A chain tensioner has to stand 15.2 mm off the face of an aluminium gearcase plate, on a single M5 screw that clamps it, a wide washer 1.2 mm thick and this part to the plate. Other chains run past between 2.9 and 9.1 mm from the plate, and come within 6 mm of the screw's axis. In hard braking the tensioned chain pulls with up to 680 N, which tilts the part with as much as 12 Nm. Ten a year are needed, for dusty, oily surroundings.

The tilt is the hard part, because the passing chains leave little room for a stout spacer. The shank is 8 mm across with a 5.2 mm bore, which keeps 2 mm clear of the chains. Taken by the shank alone, 12 Nm gives 12,000 / 41 = 290 MPa. That is above the yield of 6061 aluminium, so I use 42CrMo4, blackened against rust.

A straight 8 mm end would dig into the plate, at about 420 MPa on its edge. The shank therefore ends in a foot 11 mm across, which brings the tilt's share down to about 110 MPa. At 1.5 mm thick the foot stays 1.4 mm clear of the nearest chain.

The part is 14 mm long, which leaves room for the washer. It is turned from bar in two set-ups, so that both ends are faced.

The model, in CadQuery:

```python
"""Jockey spacer."""

import cadquery as cq

LEAD_IN = 0.3
JOCKEY_SPACER, JOCKEY_SPACER_D, JOCKEY_HOLE = 14, 8, 5.2  # length, shank and bore; with the 1.2 mm washer it holds the tensioner 15.2 mm off the plate
JOCKEY_FOOT = (11, 1.5)  # the spacer's foot lies beside the chains, and bears on the gear plate when the chain pulls over the jockey in braking and reverse

edge = 0.2
foot_r, foot_end = JOCKEY_FOOT[0] / 2, JOCKEY_FOOT[1]
shank_r = JOCKEY_SPACER_D / 2
bore_r = JOCKEY_HOLE / 2

# The outside (radius, z) of the turned piece, with broken edges.
profile = [
    (foot_r - edge, 0),
    (foot_r, edge),
    (foot_r, foot_end - edge),
    (foot_r - edge, foot_end),
    (shank_r, foot_end),
    (shank_r, JOCKEY_SPACER - edge),
    (shank_r - edge, JOCKEY_SPACER),
]

# The bore has a lead-in at each end.
inside = [
    (bore_r + LEAD_IN, JOCKEY_SPACER),
    (bore_r, JOCKEY_SPACER - LEAD_IN),
    (bore_r, LEAD_IN),
    (bore_r + LEAD_IN, 0),
]

result = (
    cq.Workplane("XZ")
    .polyline(profile + inside)
    .close()
    .revolve(360, (0, 0, 0), (0, 1, 0))
)
```
